- Job: keep a 220 kg counterweight from knocking or scraping as it runs up and down inside a robot's square column.
- Column bore: 268 mm square nominal, inside corners of radius 8. It is stock tube, so the bore varies from one to the next, the walls bow, and a weld seam stands up near the middle of one wall.
- Holes in the bore: in a wall next to the cable tube's, threaded M8 holes for the lift's rails break through every 80 mm, in two rows 95 mm either side of the wall's middle. The wall opposite the cable tube has a 110 mm hand hole in its middle, and there are a few M6 holes round the openings.
- Cable tube in the bore: it lies against one wall, 40 mm deep, from 35 mm on one side of that wall's middle to 25 mm on the other. It must never be touched.
- The guide is clamped between steel slabs 240 x 170 mm. Two M20 rods pass through, 80 mm either side of the column's axis, on the line parallel to the cable tube's wall.
- Travel 1.95 m at 0.6 m/s, dry and unreachable in service. Side load under 50 N.
- Two to each counterweight, 120 a year.

With no lubrication and little side load, the guide should be a plastic that slides on bare steel. Acetal plate does that and keeps its size in damp air.

The outline is 264 mm square, 2 mm clear of the nominal bore on each side. It is routed, so the cutter's offset can follow each tube's measured bore; a moulded guide couldn't.

Three sides are cut back 6 mm over about their middle 120 mm. That clears the weld seam and the bowed walls, and leaves two lands of about 42 mm a side to bear near the corners, where a tube is truest. Corners of radius 30 stay clear of the bore's own radius.

The cut-back also passes the hand hole, with 4 mm at each side. The lands do run over the rails' screw holes. At 20 mm thick the guide can't drop into an 8 mm hole, but a burr would plane the acetal, so every hole that breaks into the bore must be deburred on the inside before the counterweight goes in.

On the fourth side a notch 84 wide and 43 deep passes the cable tube with 12 mm at each side and 5 mm behind it. Two 20.5 mm holes take the rods closely. The 20 mm thickness is stock plate.

CAD program (CadQuery, mm):

```python
"""Weight guide."""

import cadquery as cq


def grid(xs, ys):
    return [(x, y) for x in xs for y in ys]


def both(size):
    return (-size, size)


COLUMN = 300
COLUMN_WALL = 16
RISER = (60, 40)
TIE_RODS = grid(both(80), [0])
GUIDE_T = 20
GUIDE_PLAY = 2
GUIDE_CORNER, GUIDE_RELIEF, GUIDE_RELIEF_R = 30, (120, 6), 12  # the guides bear beside the corners only, clear of the tube's seam and of its walls' bow
CHAIN_X = -5

side = COLUMN - 2 * (COLUMN_WALL + GUIDE_PLAY)


def rounded_plate(length, width, radius):
    return (
        cq.Workplane("XY")
        .rect(length, width)
        .extrude(GUIDE_T)
        .edges("|Z")
        .fillet(radius)
    )


guide = rounded_plate(side, side, GUIDE_CORNER)

relief = rounded_plate(2 * GUIDE_RELIEF_R, GUIDE_RELIEF[0], GUIDE_RELIEF_R - 2).translate(
    (side / 2 + GUIDE_RELIEF_R - GUIDE_RELIEF[1], 0, 0)
)
for angle in (0, 90, 180):
    guide = guide.cut(relief.rotate((0, 0, 0), (0, 0, 1), angle))

chain_slot = rounded_plate(RISER[0] + 24, 2 * (RISER[1] + 3), 8)
guide = guide.cut(chain_slot.translate((CHAIN_X, -side / 2, 0)))

tie_rod_holes = cq.Workplane("XY").pushPoints(TIE_RODS).circle(10.25).extrude(GUIDE_T)
guide = guide.cut(tie_rod_holes)

result = guide
```
